To get the reach we want, a robot's forearm needs a straight section 225 mm long between two joint faces. Design that section; we build 300 arms a year.

Take the rear face as zero. The part behind has a Ø76 recess 5 mm deep, eight M8 threads on Ø122, the first at 22.5°, and a 6 mm dowel at 180°. The part in front, at 225 mm, brings a Ø76 spigot 4 mm long, with eight clear holes for M8 and a slot for a 6 mm dowel in the same places; the slot points at the axis. Both neighbours are Ø140. The rear bolts can only be put in from the front side of the joint, with a hexagon key.

Four 5 mm leads and an earth wire run through the middle and twist as the forearm rolls. The worst bending is 1,030 Nm, in a hard stop, with 98 Nm of twist. Every kilogram here loads the shoulder.

Weight counts this far out, so the section is an aluminium tube with a flange at each end. I sand cast it in A356 on a core; the flanges are then turned and drilled.

The tube is Ø100 with a 6 mm wall. Worst bending gives 1,030,000 / 39,300 = 26 MPa. A bolt sees 4 × 1,030 / (8 × 0.122) = 4.2 kN.

Both flanges are Ø140 and 13 mm thick. The rear one has a spigot 4 mm long and clear holes; the front one has a recess 5 mm deep and M8 threads through its full thickness. The rear bolts go in beside the tube: their 13 mm heads reach in to radius 54.5, and the root of the flange ends at 53.

The rear dowel stands in a slot that points at the axis, 6.04 mm wide, 7 mm long and 8.5 mm deep, so the spigot centres the tube and the dowel only sets the angle. In a round hole the dowel would centre the tube too. The spigot has only 0.02 mm of play all round, and the joint could bind if the dowel holes of the two parts differed by more than that in their distance from the axis.

The bore is Ø66 at the ends and Ø88 between, so the leads can twist freely.

The model, in FreeCAD:

```python
"""Extension."""

import math
import FreeCAD as App
import Part
from FreeCAD import Vector

Z = Vector(0, 0, 1)

SCREW = 8
CLEARANCE = 9  # ISO 273
PLAY = 0.04  # of a spigot in its seat, taken off the spigot
TUBE_PIN = (6, 16)
SLOT_ROOM = 0.5  # a dowel that stands in a slot is free by so much toward and away from the pilot or dowel that centres the piece


def polar(r, angle):
    return r * math.cos(math.radians(angle)), r * math.sin(math.radians(angle))


def circle(pcd, count, start=0):
    return [polar(pcd / 2, start + 360 * k / count) for k in range(count)]


def slot(x, r, room, height):
    """A dowel's slot with round ends, from z = 0 up, free along x."""
    x0, x1 = x - room, x + room
    wire = Part.Wire([
        Part.LineSegment(Vector(x0, -r, 0), Vector(x1, -r, 0)).toShape(),
        Part.Arc(Vector(x1, -r, 0), Vector(x1 + r, 0, 0), Vector(x1, r, 0)).toShape(),
        Part.LineSegment(Vector(x1, r, 0), Vector(x0, r, 0)).toShape(),
        Part.Arc(Vector(x0, r, 0), Vector(x0 - r, 0, 0), Vector(x0, -r, 0)).toShape(),
    ])
    return Part.Face(wire).extrude(Z * height)


def rings(shape, r, heights):
    """The circular edges of a radius around the z axis at the heights."""
    return [e for e in shape.Edges
            if isinstance(e.Curve, Part.Circle) and abs(e.Curve.Radius - r) < 1e-4
            and any(abs(e.Curve.Center.z - z) < 1e-4 for z in heights)]


JOINT_D, JOINT_T, JOINT_SPIGOT, JOINT_BORE = 140, 13, 76, 66
JOINT_SCREWS, JOINT_PIN = circle(122, 8, 22.5), (-61, 0)
EXTENSION = 225
TUBE_D = 100
TUBE_WALL = 6


def fit(d):
    """The radius of a spigot or journal that slides into a seat of this size."""
    return (d - PLAY) / 2


TUBE_R, FLANGE_ROOT, FLANGE_BACK = TUBE_D / 2, 53, 4
BORE_R, CORE_R = JOINT_BORE / 2, TUBE_R - TUBE_WALL
EXTENSION_PROFILE = [
    # spigot and lower flange
    (BORE_R, -4),
    (fit(JOINT_SPIGOT) - 0.8, -4),
    (fit(JOINT_SPIGOT), -4 + 0.8),
    (fit(JOINT_SPIGOT), 0),
    (JOINT_D / 2 - 0.5, 0),
    (JOINT_D / 2, 0.5),
    (JOINT_D / 2, JOINT_T),
    (FLANGE_ROOT, JOINT_T),
    # tube
    (FLANGE_ROOT, JOINT_T + FLANGE_BACK),
    (TUBE_R, JOINT_T + 8),
    (TUBE_R, EXTENSION - JOINT_T - 8),
    (FLANGE_ROOT, EXTENSION - JOINT_T - FLANGE_BACK),
    # upper flange and seat
    (FLANGE_ROOT, EXTENSION - JOINT_T),
    (JOINT_D / 2, EXTENSION - JOINT_T),
    (JOINT_D / 2, EXTENSION - 0.5),
    (JOINT_D / 2 - 0.5, EXTENSION),
    (JOINT_SPIGOT / 2 + 0.8, EXTENSION),
    (JOINT_SPIGOT / 2, EXTENSION - 0.8),
    (JOINT_SPIGOT / 2, EXTENSION - 5),
    (BORE_R, EXTENSION - 5),
    # core
    (BORE_R, EXTENSION - JOINT_T),
    (CORE_R, EXTENSION - JOINT_T - 14),
    (CORE_R, JOINT_T + 14),
    (BORE_R, JOINT_T),
]

points = [Vector(r, 0, z) for r, z in EXTENSION_PROFILE]
piece = Part.Face(Part.makePolygon(points + points[:1])).revolve(Vector(0, 0, 0), Z, 360)
piece = piece.makeFillet(5, rings(piece, BORE_R, (JOINT_T, EXTENSION - JOINT_T)))
piece = piece.makeFillet(8, rings(piece, CORE_R, (JOINT_T + 14, EXTENSION - JOINT_T - 14)))

pin_depth = TUBE_PIN[1] / 2 + 0.5
holes = [Part.makeCylinder(CLEARANCE / 2, JOINT_T, Vector(x, y, 0)) for x, y in JOINT_SCREWS]
holes += [Part.makeCylinder(SCREW / 2, JOINT_T, Vector(x, y, EXTENSION - JOINT_T)) for x, y in JOINT_SCREWS]
holes.append(slot(JOINT_PIN[0], (TUBE_PIN[0] + PLAY) / 2, SLOT_ROOM, pin_depth))
holes.append(Part.makeCylinder(TUBE_PIN[0] / 2, pin_depth, Vector(*JOINT_PIN, EXTENSION - pin_depth)))

result = piece.cut(holes)
Part.show(result)
```
